This is the underside of an unmanned aircraft's left outer wing panel, from y 520.5 to a tip rib whose outer face is at y 1,497, with the chord falling from 395 to 245 mm behind a straight leading edge. It is flat from 17% of the chord aft and rises in front to meet the top skin at 3.5% of the chord; foam webs back it at x 72 as far as y 1,397, and at x 102, 142, 182 and 222 as far as y 1,112. A 440 mm aileron centred at y 1,190 hinges at x 241.9 there, raked 8.7°, and a servo with its 44 mm lug spacing goes in from below, its shaft 68 mm ahead of the hinge and its body 5 to 38 mm inboard; its cover stands on four 6.5 mm posts, 109 and 43 mm ahead of the hinge, 44 mm inboard and 10 mm outboard. The air load at 3.8 g averages 0.9 kPa; 40 a year.

The shape is a flat sheet whose front edge curls up until it stands vertical. It has no undercut, so it forms over one open mould, which suits 40 a year. Polycarbonate takes stones and handling without cracking.

One millimetre is enough between the webs, which are at most 40 mm apart. A strip that wide, held at both edges, bows about 0.03 mm under 0.9 kPa. Behind the last web, and outboard of y 1,112, the skin spans further and bows more.

The openings are routed after forming, with 1.7 mm corners:

- The aileron's bay starts 4 mm ahead of the hinge and is 442 mm long, which leaves 1 mm at each end.
- The servo's window is 54 x 43 mm, so the lugs pass too.
- Four 7.1 mm holes let the cover's posts through, so its screws do not squeeze the skin.

The skin stops 0.5 mm short of the tip rib's outer face, to allow for trimming.

The model, in CadQuery:

```python
"""Left bottom skin: x aft from the leading edge, z up from the flat underside. Outboard is -y here, so the brief's y 520.5 is y -520.5."""

import math
import cadquery as cq

BUTT = 0.5
PLY = 3
SPAN = 3000
ROOT_CHORD, TIP_CHORD, JOINT_Y, JOINT_GAP = 395, 245, 520, 0.5
NOSE_RISE, CHIN = 0.035, 0.17  # Clark Y, in chords
SKIN = 1
TIP_Y = SPAN / 2 - PLY
SWEEP = math.atan((ROOT_CHORD - TIP_CHORD) / (SPAN / 2 - JOINT_Y))
FLAP_CHORD = 50
FLAP_GAP = 1
AILERON_Y = 1190
AILERON_SPAN = 440
AILERON_ROD = 68
AILERON_SHROUD = 4
SERVO_L = 36
SERVO_H = 33
SERVO_SHAFT = 10
SERVO_TOP = 5
SERVO_LUGS = 44
COVER_BOSS = 6.5
COVER_SCREW_X = (-109, -43)
COVER_SCREW_Y = (-44, 10)
COVER_SCREWS = [(x, y) for x in COVER_SCREW_X for y in COVER_SCREW_Y]


def both(v):
    return -v, v


def quarter(nose, crest):
    """A quarter ellipse from a leading edge to where it runs level."""
    k = 0.5523
    return [nose, (nose[0], nose[1] + k * (crest[1] - nose[1])), (crest[0] - k * (crest[0] - nose[0]), crest[1]), crest]


def chord_at(y):
    return ROOT_CHORD - max(y - JOINT_Y, 0) * math.tan(SWEEP)


def wing_section(y):
    chord = chord_at(y)
    outer = quarter((0, NOSE_RISE * chord), (CHIN * chord, 0))
    inner = quarter((SKIN, NOSE_RISE * chord), (CHIN * chord, SKIN))
    return (
        cq.Workplane("XZ", origin=(0, y, 0))
        .moveTo(*outer[0])
        .bezier(outer[1:], includeCurrent=True)
        .lineTo(chord, 0)
        .lineTo(chord, SKIN)
        .lineTo(*inner[-1])
        .bezier(inner[-2::-1], includeCurrent=True)
        .close()
        .val()
    )


OUTER_PANEL = (JOINT_Y + JOINT_GAP, TIP_Y - BUTT)
AILERON = cq.Plane(
    origin=(chord_at(AILERON_Y) - FLAP_CHORD / math.cos(SWEEP), AILERON_Y, 0),
    xDir=(math.cos(SWEEP), math.sin(SWEEP), 0),
    normal=(0, 0, 1),
)
WING_SERVO_X = (-AILERON_ROD + SERVO_SHAFT - SERVO_L, -AILERON_ROD + SERVO_SHAFT)
SERVO_Y = (-SERVO_TOP - SERVO_H, -SERVO_TOP)
WING_LUG_X = [sum(WING_SERVO_X) / 2 + d for d in both(SERVO_LUGS / 2)]
SERVO_BAY = (WING_LUG_X[0] - 5, WING_LUG_X[1] + 5), (SERVO_Y[0] - 1, 4)


def bay(xs, ys, r):
    return (
        cq.Workplane(AILERON)
        .center(sum(xs) / 2, sum(ys) / 2)
        .box(xs[1] - xs[0], ys[1] - ys[0], 20)
        .edges("|Z")
        .fillet(r)
    )


def make_right_bottom_skin():
    skin = cq.Workplane(obj=cq.Solid.makeLoft([wing_section(y) for y in OUTER_PANEL], True))
    screws = cq.Workplane(AILERON).pushPoints(COVER_SCREWS).circle(COVER_BOSS / 2 + 0.3).extrude(10, both=True)
    return (
        skin.cut(bay((-AILERON_SHROUD, 80), both(AILERON_SPAN / 2 + FLAP_GAP), 1.7))
        .cut(bay(*SERVO_BAY, 1.7))
        .cut(screws)
    )


result = make_right_bottom_skin().mirror("XZ")
```
